Screen for a capacitive soil sensor on the outside of a planter's water tank. It is driven at the same voltage as the sensing plate, so that water near the plate's edges does not count as damp soil.

Neighbours, from the tank's axis and the desk (z = 0), in mm:
- Tank wall: radius 33.24 at z 67, 0.6° of draft; adhesive 0.07.
- Sensing plate: 110° wide, centred on 270°, from z 62 to 80. The two must never touch.
- Water inside: up to z 58.8, with dew on the wall above it.
- Screw ears: undersides at z 80.7, above the plate.
- A level sensor's flat on the tank, which ends at 191°.

A wire is soldered on. There is no mechanical load, and the air is humid. Production is 50,000 a year.

Water threatens the reading from below, and dew from the sides, so the screen is a U that is open at the top. The ears leave no room for a fourth side there.

The lower bar runs from z 54 to 60.5. It covers the highest waterline at 58.8 and stops 1.5 mm below the sensing plate. The side legs are 15° wide, about 8.7 mm, and rise to z 80, level with the plate's top. Between them the opening is 120°, which leaves 2.9 mm on each side of the plate.

In all the U spans 150° and ends at 195°, some 2 mm short of the level sensor's flat.

It is stamped in one piece from 0.1 mm copper foil, so a single wire drives all three sides. Tin plating helps soldering and protects it in humid air. The foil is curved to 33.31 mm, the wall plus its adhesive, and lies flat without strain.

The part in build123d (millimetres):

```python
"""Soil guard."""

import math
from build123d import *

TANK_R = 33.4
TANK_DRAFT = 0.6
EAR_Z = 82.5
FOIL_T = 0.1
FOIL_GLUE = 0.07
SOIL_Z = 71
SOIL_H = 18
GUARD_H, GUARD_BAR, GUARD_ARC, GUARD_SIDE = 26, 6.5, 150, 15
GUARD_Z = SOIL_Z + (SOIL_H - GUARD_H) / 2


def slope(degrees):
    return math.tan(math.radians(degrees))


def tank_radius(z):
    return TANK_R - (EAR_Z - z) * slope(TANK_DRAFT)


def foil_radius(z):
    return tank_radius(z) + FOIL_GLUE


def foil(z, arc, top, bottom):
    """Adhesive copper foil round the tank at height z. Its outer face starts in z = 0 and curls up; its y points down the tank."""
    with BuildPart() as sheet:
        with BuildSketch(Plane.YZ):
            Polygon((top, 0), (bottom, 0), (bottom, FOIL_T), (top, FOIL_T), align=None)
        revolve(axis=foil_axis(z), revolution_arc=arc)
    return sheet.part


def foil_axis(z):
    return Axis((0, 0, foil_radius(z) + FOIL_T), (0, -1, 0))


window = foil(GUARD_Z, GUARD_ARC - 2 * GUARD_SIDE, -GUARD_H, GUARD_H / 2 - GUARD_BAR).rotate(foil_axis(GUARD_Z), GUARD_SIDE)
with BuildPart() as guard:
    add(foil(GUARD_Z, GUARD_ARC, -GUARD_H / 2, GUARD_H / 2))
    add(window, mode=Mode.SUBTRACT)

result = guard.part
```
